- 300 a year: the hinge pin for the outer joints of a display hand's fingers and thumb.
- It passes through two cheeks, 15.2 mm over their outer faces with a 10.1 mm slot between, and a 9.6 mm tongue that turns on it. All bores are 5 mm.
- In each outer face the bore is a teardrop for a depth of 1 mm, its point 3.5 from the axis.
- A 4.6 × 2 mm O-ring in a 7.8 mm gland in the tongue grips the pin and slips at about 0.05 N m. The pin must not turn with it, or work its way out. The gland is in the tongue's far side as the pin goes in, and leaves 6.5 mm of bore to bear on the pin, from 0.3 mm inside the near side.
- The pin goes in last, through the ring, and must not cut it.
- Worst load: about 220 N across the slot, when a fingertip is knocked against its stop.
- Nothing may stand out past the cheeks. Dry indoor use.

Flush ends rule out a screw head or clip, so this is a plain dowel, 4.8 mm across and 15.2 long, held by its own head and glue.

The head is a teardrop, 1 mm long, that bottoms in the notch and sets how far the pin goes in. Epoxy on the last 2 mm bonds about 30 mm². When the joint slips, 0.05 N m at a radius of 2.4 is some 20 N, or 0.7 MPa. A repair means drilling the pin out.

The other end tapers at 20° over 1.2 mm, down to 3.9, so that it opens the ring gradually. That leaves 1.35 mm of full shank bearing in the far cheek.

It prints in PLA, lying on a flat 0.4 mm deep, so the layers run lengthwise. The tongue bears on 6.5 mm of the pin, nearer the head, so the head's cheek takes 138 N of the 220, and bending peaks 4.05 mm into the tongue's bore. It is 138 × (0.55 + 4.05/2) over 9.8 mm³, about 36 MPa, where PLA bears some 45 along its layers. Upright, the layers would lie across that pull.

The part in FreeCAD (millimetres):

```python
"""Digit pin."""

import math
import FreeCAD as App
import Part
from FreeCAD import Vector

LINK_W = 15.2
PIN_BORE = 5
PIN_PLAY = 0.2
PIN_FLAT, KEY_L = 0.4, 1
TAPER_ANGLE = 20
TAPER_L = 1.2
TAPER_SLOPE = math.tan(math.radians(TAPER_ANGLE))


def polar(radius, angle):
    """A point (y, z) of a profile across the pin, at an angle from +z toward +y."""
    return radius * math.sin(math.radians(angle)), radius * math.cos(math.radians(angle))


def teardrop(radius, x):
    """A circle with a point toward -y. Its flanks slope at 45 degrees, so it prints without support."""
    start = Vector(x, *polar(radius, -45))
    end = Vector(x, *polar(radius, 225))
    point = Vector(x, -radius * math.sqrt(2), 0)
    arc = Part.Arc(start, Vector(x, radius, 0), end).toShape()
    flanks = [Part.LineSegment(end, point).toShape(), Part.LineSegment(point, start).toShape()]
    return Part.Face(Part.Wire([arc] + flanks))


bore = PIN_BORE
length = LINK_W
taper = TAPER_L

radius = (bore - PIN_PLAY) / 2
pin = Part.makeCylinder(radius, length - taper, Vector(0, 0, -length / 2))
tip = Part.makeCone(radius, radius - taper * TAPER_SLOPE, taper, Vector(0, 0, length / 2 - taper))
pin = pin.fuse(tip).rotated(Vector(0, 0, 0), Vector(0, 1, 0), 90)
key = teardrop(radius, -length / 2).extrude(Vector(KEY_L, 0, 0))
pin = pin.fuse(key)
below = Part.makeBox(2 * length, 2 * length, length, Vector(-length, -length, PIN_FLAT - radius - length))
pin = pin.cut(below).removeSplitter()

result = pin
Part.show(result)
```
